This is the fixed frame of a flat outer-rotor motor: it carries the bearings and the stator and bolts to a housing. Datum: middle of the face on the housing, z toward the output.

Two 15 x 21 x 4 bearings lie at z 1.1 to 5.1 and 6.2 to 10.2; a preload of 25 N pushes their outer rings toward each other. The stator has a 23.2 mm bore with a flat 11.3 mm from the axis, and sits from z 5.8 to 9.65. Its end turns hang down to z 3.85. The rotor, 41 mm across, starts at z 5.4. From below come M2.5 screws on a 34 mm circle at 45° and M2 screws at x ±8, y ±10.25; all end at z 2.5. Three 0.5 mm square pins, to which the winding ends are soldered, leave at x -17, y 0 and ±2, in a silicone sleeve with a 0.45 mm wall. Load: 5 N sideways at z 14.8 and 0.065 N m. The housing centres this part with a 20.8 mm spigot, 0.9 high. Make 5,000 a year.

Rotor and stator run close together, so both bearing seats and the stator's seat must share one axis. I turn them in one chucking from aluminium 6061, then mill the flat, the slot and the threads.

A tube carries everything. Inside, a shoulder 1.1 mm thick separates the bearings and takes the preload from both sides. Outside, a 23.16 mm seat leaves 1.1 mm of wall over the upper bearing, 0.8 mm at its flat; a step at z 5.8 stops the stator, and the flat clocks it.

The floor is 2.5 mm thick, so the screws fill their threads and end flush. That leaves 1.35 mm below the end turns for the wires between coils. The pins pass, in their sleeve, through a slot of 6.2 x 2.4 mm. A rim 41 mm across and 5 mm high shields the winding and stops 0.4 mm short of the rotor.

CAD program (CadQuery, mm):

```python
"""Motor base. Origin: middle of the fixed face."""

import cadquery as cq

HOUSING_H = 15.2
MOTOR_D = 41
EDGE_CHAMFER = 1  # outer edge at the fixed face
EDGE_BREAK = 0.2
LEAD_IN = 0.3
LIGHT_PRESS = 0.01
BOND = 0.04  # play of the bonded seats, on the diameter
BEARING_D = 21
BEARING_W = 4
LOWER_BEARING_Z, UPPER_BEARING_Z = 16.3, 21.4
BASE_H = 5
BASE_FLOOR = 2.5
BASE_POCKET_D = 38  # room for the end turns
TUBE_D = 23.8  # bearing tube below the stator
TUBE_H = UPPER_BEARING_Z + BEARING_W - HOUSING_H
BEARING_SEAT_D = BEARING_D - LIGHT_PRESS
TUBE_SHOULDER_BORE = 19.8  # between the outer rings
MOTOR_SCREW = 2.5
MOTOR_SCREW_PCD = 34
CASE_SCREW = 2
CASE_SCREW_X = 16
CASE_SCREW_Y = 20.5
THREAD_CHAMFER = 0.1
LEAD_X = -17
LEAD_SLOT_L, LEAD_SLOT_W = 6.2, 2.4
STATOR_BORE = 23.2
STATOR_FLAT = 0.3  # clocks the stack on the tube
STATOR_Z = 21

seat_d, seat_z = STATOR_BORE - BOND, STATOR_Z - HOUSING_H
lower_stop, upper_stop = LOWER_BEARING_Z + BEARING_W - HOUSING_H, UPPER_BEARING_Z - HOUSING_H

# half section, as (radius, z)
base = (
    cq.Workplane("XZ")
    .polyline([
        (BEARING_SEAT_D / 2, LEAD_IN),
        (BEARING_SEAT_D / 2 + LEAD_IN, 0),
        (MOTOR_D / 2 - EDGE_CHAMFER, 0),
        (MOTOR_D / 2, EDGE_CHAMFER),
        (MOTOR_D / 2, BASE_H - EDGE_BREAK),
        (MOTOR_D / 2 - EDGE_BREAK, BASE_H),
        (BASE_POCKET_D / 2, BASE_H),
        (BASE_POCKET_D / 2, BASE_FLOOR),
        (TUBE_D / 2, BASE_FLOOR),
        (TUBE_D / 2, seat_z),
        (seat_d / 2, seat_z),
        (seat_d / 2, TUBE_H - LEAD_IN),
        (seat_d / 2 - LEAD_IN, TUBE_H),
        (BEARING_SEAT_D / 2 + LEAD_IN, TUBE_H),
        (BEARING_SEAT_D / 2, TUBE_H - LEAD_IN),
        (BEARING_SEAT_D / 2, upper_stop),
        (TUBE_SHOULDER_BORE / 2, upper_stop),
        (TUBE_SHOULDER_BORE / 2, lower_stop),
        (BEARING_SEAT_D / 2, lower_stop),
    ])
    .close()
    .revolve(360, (0, 0, 0), (0, 1, 0))
)

# flat for the stator
flat = (
    cq.Workplane("XY", origin=(STATOR_BORE / 2 - STATOR_FLAT - BOND, 0, seat_z))
    .box(1, TUBE_D / 2, TUBE_H, centered=(False, True, False))
)

# slot for the motor's pins
slot = (
    cq.Workplane("XY", origin=(LEAD_X, 0, 0))
    .slot2D(LEAD_SLOT_L, LEAD_SLOT_W, 90)
    .extrude(BASE_FLOOR)
)

base = base.cut(flat).cut(slot)

# screw holes, from the fixed face
base = (
    base.faces("<Z").workplane(origin=(0, 0, 0))
    .polarArray(MOTOR_SCREW_PCD / 2, 45, 360, 4)
    .cskHole(MOTOR_SCREW, MOTOR_SCREW + 2 * THREAD_CHAMFER, 90, depth=BASE_FLOOR)
    .faces("<Z").workplane(origin=(0, 0, 0))
    .rarray(CASE_SCREW_X, CASE_SCREW_Y, 2, 2)
    .cskHole(CASE_SCREW, CASE_SCREW + 2 * THREAD_CHAMFER, 90, depth=BASE_FLOOR)
)

result = base
```
